When a drone's battery door is pushed shut, its spring bolt must catch at the box's roof by itself and hold against 15 N outwards. The datum is the end edge of the roof, a 2 mm sheet with two 3.4 mm screw holes 7 and 15 mm in from it. The bolt, 5 mm square and upright, is centred 5.1 mm outside the edge when shut, in line with the holes. It rises 3 mm above the roof's top and can be pressed down 4.5 mm. Its tip slopes at 25 degrees, so the edge facing the box is 2.2 mm lower. A cable grommet begins 22.5 mm in from the edge. Three hundred boxes are built a year.

The catch has to reach out over the roof's edge and take the bolt from below. A flat bar of 6061 does that, 16 mm wide, 32.4 mm long and 4 mm thick, milled. It lies on the roof and overhangs by 13.4 mm. Its inner end stops 19 mm in, short of the grommet. Two M3 threads go right through, for screws from inside the box.

The window is 8 × 5.6 mm. That leaves 0.3 mm before and behind the bolt, so the door hardly rattles, and 1.5 mm at each side. The window's corners are rounded to 1.6 mm, though, and stop the square bolt after 0.8 mm: that much is left for a door that hangs slightly off.

As the door closes, the bolt's lower edge still stands 0.8 mm above the roof's top and would butt against a square nose. So the nose is cut away underneath at 20 degrees over 4 mm, which lifts its lip by 1.5 mm. The bolt slips under, is pressed down, crosses a 1.5 mm flat and springs up into the window.

The model, in CadQuery:

```python
"""Latch keeper. It lies on the roof's top at z = 0. y is measured from the middle of the box: the roof's end edge is at y = -120, and the bolt stands beyond it, towards -y."""

import math

import cadquery as cq

PANEL_T = 2
BOX_L = 240
DOOR_GAP = 0.5
STRIP_W = 16
BOLT_T = 5
BOLT_PLAY = 0.2
KEEPER_T, KEEPER_WINDOW, KEEPER_SCREW_YS = 4, (8, 5.6), (-113, -105)
KEEPER_RAMP, KEEPER_RAMP_L, KEEPER_LAND = 20, 4, 1.5  # under its nose
DOOR_Y = -BOX_L / 2 - DOOR_GAP  # the door's inner face
BOLT_Y = DOOR_Y - PANEL_T - (BOLT_T + BOLT_PLAY) / 2
KEEPER_NOSE = BOLT_Y - KEEPER_WINDOW[1] / 2 - KEEPER_LAND - KEEPER_RAMP_L

nose, tail = KEEPER_NOSE, KEEPER_SCREW_YS[1] + 4

window = (
    cq.Workplane("XY")
    .center(0, BOLT_Y)
    .rect(*KEEPER_WINDOW)
    .extrude(KEEPER_T)
    .edges("|Z")
    .fillet(1.6)
)
ramp = (
    cq.Workplane("YZ")
    .polyline(
        [
            (nose + KEEPER_RAMP_L, 0),
            (nose - KEEPER_RAMP_L, 0),
            (nose - KEEPER_RAMP_L, 2 * KEEPER_RAMP_L * math.tan(math.radians(KEEPER_RAMP))),
        ]
    )
    .close()
    .extrude(STRIP_W, both=True)
)
keeper = (
    cq.Workplane("XY")
    .center(0, (nose + tail) / 2)
    .rect(STRIP_W, tail - nose)
    .extrude(KEEPER_T)
    .edges("|Z")
    .fillet(2)
    .cut(window)
    .cut(ramp)
    .faces(">Z")
    .workplane(origin=(0, 0, KEEPER_T))
    .pushPoints([(0, y) for y in KEEPER_SCREW_YS])
    .hole(3)
)

result = keeper
```
